- Sits between the two ball bearings of a wheel suspension's pivot, so that one end screw can clamp both inner rings to the axle without loading the balls sideways.
- Inside: a ground axle journal, 25 mm in diameter, which doesn't turn.
- Ends: the inner rings of two 6005 bearings, 25 mm bore and about 32 mm across.
- Around it: a hub with a 32 mm bore, which swings 5° each way. Its two bearing shoulders are 40 mm apart.
- Clamping force from the M10 end screw: about 25 kN.
- Fitted by hand on the bench and out of reach afterwards. 400 a year.

The clamping force has to pass from one inner ring to the other, while the outer rings rest against the hub's shoulders. The spacer is therefore exactly as long as the shoulders are apart, 40 mm. A shorter one would let the screw squeeze the balls.

It is turned from S235 tube, with both ends faced to length. The 25.1 mm bore slides over the journal. The 31 mm outside stays within the inner rings and leaves 0.5 mm all round to the swinging hub.

A 0.5 mm chamfer at each end of the bore helps it onto the journal. The end faces that remain measure about 220 mm², so 25 kN gives 114 MPa, half of what the steel bears before it yields. Harder steel would gain nothing. The finish is black, because a thick coating would alter the length.

The part in CadQuery (millimetres):

```python
"""Pivot spacer."""

import cadquery as cq

PIVOT_SPACER = (25.1, 31, 40)
LEAD_IN = 0.5

bore, outside, length = PIVOT_SPACER

spacer = (
    cq.Workplane("XY")
    .circle(outside / 2)
    .circle(bore / 2)
    .extrude(length)
    .edges("%CIRCLE")
    .edges(cq.selectors.RadiusNthSelector(0))
    .chamfer(LEAD_IN)
)

result = spacer
```
